- The part carries one corner of a loaded pallet vehicle from its frame down to a swivel caster.
- Heights from the floor: the caster's mounting pad has its top at 164.5 mm; the frame member above has its underside at 320 mm and is 50.8 mm wide. Both are centred on the swivel axis.
- Four M10 screws come up through the pad at ±40 mm along and ±52.5 mm across the vehicle, and stand 3.5 mm out of it.
- A 4.76 mm gusset meets the middle of the outboard face over the top 105 mm.
- Loads: 7.4 kN upward, 60 mm off the swivel axis; or 3.7 kN along the vehicle at 62 mm height, when the wheel hits an edge.
- 200 a year, dry indoor floors.

The edge strike governs. At the top joint it has a lever of 320 - 62 = 258 mm, so 3.7 kN makes 0.95 kN m. A 50.8 mm square tube with a 3 mm wall sees about 120 MPa there. The offset wheel load adds 0.44 kN m, about 55 MPa, if both come at once. That calls for S355. The weld seam sees more than the plain tube and should be proved by test.

A square section suits a caster that can point any way. At 50.8 mm it matches the member above, and it stays 28 mm clear of the screw holes, which leaves room for the weld round its foot. The flat outboard face takes the gusset.

The post is sawn square to 155.5 mm, with no machining, then welded and powder coated with the frame.

The part in OpenSCAD (millimetres):

```openscad
// Caster post. z = 0 is its foot on the caster's pad, 164.5 mm above the floor; z points up.

$fn = 96;

SKIN = 1.9;
PAD = 9.53;
DECK = 360;
FRAME_TOP = DECK - SKIN;
TUBE = 50.8;
TUBE_LOW = 38.1;
TUBE_WALL = 3;
TUBE_R = 6;
UNDER = FRAME_TOP - TUBE_LOW;
CASTER_H = 155;

length = UNDER - CASTER_H - PAD;
depth = TUBE;

module rounded_rectangle(w, h, r) {
    offset(r = r)
        square([w - 2 * r, h - 2 * r], center = true);
}

module box_section(w, h) {
    difference() {
        rounded_rectangle(w, h, TUBE_R);
        rounded_rectangle(w - 2 * TUBE_WALL, h - 2 * TUBE_WALL, TUBE_R - TUBE_WALL);
    }
}

linear_extrude(height = length)
    box_section(TUBE, depth);
```
